A motor's terminal box sits on a flat deck on the frame, and the joint has to keep out water jets (IP55). We need the seal between them.

Take the box centre as datum, x across the deck and y along it. The deck is 68 mm wide and the box floor 112 mm square. Four feet under the box, 9 to 9.2 mm in diameter, stand at x ±24, y −28 and y 44. They rest on bare metal and hold the gap at 1.2 mm. An M5 screw through each foot pulls the box down onto the deck.

Six winding leads, about 3.1 mm over their insulation, come up through a 42 × 14 mm slot with sharp edges at y −42. They must not touch those edges. Two more screw holes open through the box floor at x 0, y −1 and y 21. The deck gets warm, and we need 3,000 a year.

One flat piece can seal the joint and guide the leads, so it is cut on a steel-rule die from EPDM sheet, which stands warmth and water.

The sheet is 1.5 mm thick. The feet stop the box at 1.2 mm, a squeeze of 20 % that no fitter can overdo. It measures 68 × 110 mm, using the deck's full width. Holes of 9.5 mm let the feet through to bare metal.

Across the slot the rubber stays closed except for six 3.1 mm holes, 6.4 mm apart. They hold each lead apart from its neighbour and away from the slot's edges, so no separate grommet is needed.

A 32 × 78 mm window in the middle removes a third of the area to be squeezed. The rubber round it encloses both screw holes.

The model, in OpenSCAD:

```openscad
// Box gasket.

$fn = 96;

GASKET_T = 1.5;
DECK_W = 68;
BOX_W = 114;
BOARD_Y = 10;
LEAD_Y = -42;
LEAD_D = 3.1;
LEAD_PITCH = 6.4;
GASKET_WINDOW = [32, 78];
LEAD_HOLES = [for (side = [-1, 1], row = [0:2]) [side * (row + 0.5) * LEAD_PITCH, LEAD_Y]];
BOX_FEET = [for (x = [-24, 24], y = [-28, 44]) [x, y]];  // bare feet on the bare deck earth the frame and limit the gasket's squeeze
BOX_FOOT_R = 4.5;

module rounded_rectangle(size, r) {
    offset(r = r)
        square([size[0] - 2 * r, size[1] - 2 * r], center = true);
}

module gasket(thick, screws, d) {
    linear_extrude(height = thick)
        difference() {
            children();
            for (at = screws)
                translate(at) circle(d = d);
        }
}

gasket(GASKET_T, BOX_FEET, 2 * BOX_FOOT_R + 0.5)
    difference() {
        rounded_rectangle([DECK_W, BOX_W - 4], 3);
        for (at = LEAD_HOLES)
            translate(at) circle(d = LEAD_D);
        translate([0, BOARD_Y])
            rounded_rectangle(GASKET_WINDOW, 3);
    }
```
